The arm carries one motor of a folding drone and swings by hand about a vertical post. Datum: pivot axis; s runs to the motor, t across, away from the folding side; mm.

- It turns on a bush of 10 mm outside diameter, 8 mm long, pressed in.
- Plates 9 mm apart hold it, with a 0.5 mm liner on each side reaching to s 41.5.
- Open, it rests against an 8 mm spacer at (-25.5, -4). A 5 mm pin with an 8° cone comes down on an arc at (17, 6) and must wedge it there.
- Motor at s 208: four M4 from below on a 30 mm circle, at 45° to the arm; its 8 mm shaft collar stands 1.5 mm below its base.
- Motor guard: M3 at (208, ±19). Latch block on top: M3 from below at (49, 6) and (59, 6).
- The motor's 20.5 x 8.2 mm plug must pass through to the underside, where it is stuck on from s 113 to 130. A 12 x 12 mm lead clip is stuck on there too, centred at s 88.
- Thrust 51 N upward, motor torque 1.1 N m.
- 1,000 a year; as light as possible.

Two liners in a 9 mm gap leave 8 mm for the arm, so depth is fixed and mass must come out of the inside. I mill it from aluminium 7075-T6 plate as a channel, open below, with a 1 mm skin, side walls from 1.8 mm and 1.5 mm ribs. Two broader ribs, 6 mm at s 88 and 5 mm at s 126.5, are lands for the clip and the plug.

Bending is worst where the liner ends: 51 N x 166.5 mm = 8.5 N m. The section there has about 510 mm⁴, which gives 84 MPa, far below yield. The side walls are thickest at this end and thin towards the neck. The tail stays solid, because it bears the thrust's couple on the lower plate.

Under the motor a 2.5 mm floor takes the M4 heads. A 23 x 9.5 mm slot lets the plug through. The lock slot is 8.5 mm long for the pin's arc, and set 0.2 mm to one side, so the cone drives the arm onto its stop.

The part in FreeCAD (millimetres):

```python
"""Rear arm left."""

import math
import FreeCAD as App
import Part
from FreeCAD import Vector

M3_CLEAR = 3.2
M4_CLEAR = 4.3
ARM_T = 8
WINDOW_R = 3
REAR_L = 208
ROOT_HALF, NECK_HALF, PAD_HALF = 16, 10, 25
TAPER_FROM, NECK_BACK, PAD_BACK, PAD_CORNER, PAD_END, PAD_END_HALF = 50, 48, 14, 12, 26, 11
ARM_TAIL = 29
SHAFT_CLEAR = 11
ARM_SKIN, ARM_WALL, ARM_RIB, ARM_EDGE, MOTOR_FLOOR = 1, 2, 1.5, 0.5, 2.5  # an arm is a ribbed channel, open below
CHANNEL_ROOT, MOTOR_POCKET_BACK, GUARD_BOSS_W = (20, 13.3), 19, 7
REAR_BAYS = ((24.5, 43, 0), (44.5, 64.5, 0), (66, 85, 1), (91, 124, 2), (129, 149, 1), (150.5, 187, 0))
REAR_ROOT_POCKETS = (((9, -13), (23, -13), (23, 0), (9, 0)),)  # the tails are solid, since they bear the thrust's couple
ARM_SLOT_L = 23
ARM_SLOT_W = 9.5
REAR_SLOT_S = 166
GUARD_SCREW_T = 19
BUSH_D, BUSH_LEAD_IN = 10, 0.4
LOCK_PIN_D = 5
LOCK_OFFSET = 0.2
FULCRUM_S = 59
LEVER_T = 6
LEVER_PIN_X = -42
BLOCK_SCREWS = (-10, 0)
LOCK_SLOT_S, LOCK_SLOT_L = FULCRUM_S + LEVER_PIN_X - 0.7, 8.5  # long, since the pin comes in on an arc
MOTOR_PCD = 30
SIDES = (-1, 1)


def sin(degrees):
    return math.sin(math.radians(degrees))


def cos(degrees):
    return math.cos(math.radians(degrees))


def tan(degrees):
    return math.tan(math.radians(degrees))


def both(*points):
    """Each point on the left and on the right."""
    return [(x, side * y) for x, y in points for side in SIDES]


MOTOR_HOLES = [(MOTOR_PCD / 2 * cos(a), MOTOR_PCD / 2 * sin(a)) for a in range(45, 360, 90)]
GUARD_HOLES = both((0, GUARD_SCREW_T))


def outline(corners):
    """A polygon through (x, y) or (x, y, corner radius)."""
    points = [Vector(c[0], c[1], 0) for c in corners]
    bends = []
    for i, (x, y, *radius) in enumerate(corners):
        point = points[i]
        if not radius:
            bends.append([point])
            continue
        r = radius[0]
        back = (points[i - 1] - point).normalize()
        ahead = (points[(i + 1) % len(points)] - point).normalize()
        half = math.degrees(back.getAngle(ahead)) / 2
        inward = (back + ahead).normalize()
        reach = r / tan(half)
        bends.append([point + back * reach, point + inward * (r / sin(half) - r), point + ahead * reach])
    edges = []
    for last, bend in zip([bends[-1], *bends[:-1]], bends):
        if last[-1].distanceToPoint(bend[0]) > 1e-6:
            edges.append(Part.LineSegment(last[-1], bend[0]).toShape())
        if len(bend) == 3:
            edges.append(Part.Arc(*bend).toShape())
    return Part.Face(Part.Wire(edges))


def slot(a, b, width):
    """A slot with its round ends centred on a and b."""
    along = (b - a).normalize() * (width / 2)
    across = Vector(-along.y, along.x, 0)
    corners = [a - along - across, b + along - across, b + along + across, a - along + across]
    return outline([(p.x, p.y, width / 2) for p in corners])


def mirrored(half):
    """The corners of an outline that is symmetric about y = 0."""
    return [*half, *[(x, -y, *r) for x, y, *r in reversed(half) if y]]


def pad_corners(grow=0):
    """The half outline of an arm's motor pad, about the motor."""
    slant = grow * tan(22.5)
    return [(-PAD_BACK - slant / 2, PAD_HALF + grow, 8 + grow), (PAD_CORNER + slant, PAD_HALF + grow, 5 + grow), (PAD_END + grow, PAD_END_HALF + slant, 5 + grow)]


ARM_ROOT = [(8, -ROOT_HALF, 14), (-12, -12, 10), (-16, 0, 3), (-ARM_TAIL, 0, 1), (-ARM_TAIL, 9, 4), (-23, ROOT_HALF, 4)]


def arm_plan(length):
    half = [(TAPER_FROM, ROOT_HALF, 100), (length - NECK_BACK, NECK_HALF, 25), *[(length + s, t, r) for s, t, r in pad_corners()]]
    return outline([*ARM_ROOT, *mirrored(half)])


def arm_pockets(length, bays, root_pockets):
    """The rooms between an arm's walls and ribs; the walls are thickest just beyond the liners' end."""
    neck = (length - NECK_BACK, NECK_HALF - ARM_WALL)
    channel = outline(mirrored([CHANNEL_ROOT, neck, (length - PAD_BACK, PAD_HALF - ARM_WALL)]))

    def wall(s, side):
        return Vector(s, side * (CHANNEL_ROOT[1] + (neck[1] - CHANNEL_ROOT[1]) * (s - CHANNEL_ROOT[0]) / (neck[0] - CHANNEL_ROOT[0])), 0)

    rooms = []
    for start, end, diagonals in bays:
        bay = channel.common(Part.makePlane(end - start, 2 * PAD_HALF, Vector(start, -PAD_HALF, 0)))
        nodes = [wall(start + (end - start) * k / max(diagonals, 1), (-1) ** k) for k in range(diagonals + 1)]
        for a, b in zip(nodes, nodes[1:]):
            bay = bay.cut(slot(a, b, ARM_RIB))
        rooms += [[(v.X, v.Y) for v in face.OuterWire.OrderedVertexes] for face in bay.Faces]
    return [outline([(x, y, WINDOW_R) for x, y in corners]) for corners in [*rooms, *root_pockets]]


def motor_pocket(length):
    """Under the motor, round the bosses of the guard's screws."""
    front, corner, end = [(s, t) for s, t, _ in pad_corners(-ARM_WALL)]
    boss, flare = GUARD_BOSS_W / 2, (PAD_HALF - NECK_HALF) / (NECK_BACK - PAD_BACK)
    half = [(-MOTOR_POCKET_BACK, front[1] - (MOTOR_POCKET_BACK + front[0]) * flare), front, (-boss, front[1]), (-boss, GUARD_SCREW_T - boss), (boss, GUARD_SCREW_T - boss), (boss, corner[1]), corner, end]
    return outline(mirrored([(length + s, t, WINDOW_R) for s, t in half]))


def arm(plan, length, pockets, slot_s, holes):
    """holes: s, t and diameter of those that only this arm has."""
    motor = [(0, 0, SHAFT_CLEAR), *[(s, t, M4_CLEAR) for s, t in MOTOR_HOLES], *[(s, t, 3) for s, t in GUARD_HOLES]]  # the guard's holes are tapped M3
    link = plan.extrude(Vector(0, 0, ARM_T))
    link = link.makeChamfer(ARM_EDGE, [e for e in link.Edges if e.CenterOfMass.z < 0.01])
    for pocket in pockets:
        link = link.cut(pocket.extrude(Vector(0, 0, ARM_T - ARM_SKIN)))
    link = link.cut(motor_pocket(length).extrude(Vector(0, 0, ARM_T - MOTOR_FLOOR)))
    window = outline(mirrored([(slot_s - ARM_SLOT_L / 2, ARM_SLOT_W / 2, WINDOW_R), (slot_s + ARM_SLOT_L / 2, ARM_SLOT_W / 2, WINDOW_R)]))
    link = link.cut(window.extrude(Vector(0, 0, ARM_T)))
    lead_in = BUSH_D / 2 + BUSH_LEAD_IN
    link = link.cut(Part.makeCone(lead_in, 0, lead_in))
    for s, t, d in [(0, 0, BUSH_D), *[(length + s, t, d) for s, t, d in motor], *holes]:
        link = link.cut(Part.makeCylinder(d / 2, ARM_T, Vector(s, t, 0)))
    return link


holes = [(FULCRUM_S + x, LEVER_T, M3_CLEAR) for x in BLOCK_SCREWS]
link = arm(arm_plan(REAR_L), REAR_L, arm_pockets(REAR_L, REAR_BAYS, REAR_ROOT_POCKETS), REAR_SLOT_S, holes)
lock_centre = Vector(LOCK_SLOT_S, LEVER_T - LOCK_OFFSET, 0)
lock_reach = Vector((LOCK_SLOT_L - LOCK_PIN_D) / 2, 0, 0)
lock_slot = slot(lock_centre - lock_reach, lock_centre + lock_reach, LOCK_PIN_D)

result = link.cut(lock_slot.extrude(Vector(0, 0, ARM_T)))
Part.show(result)
```
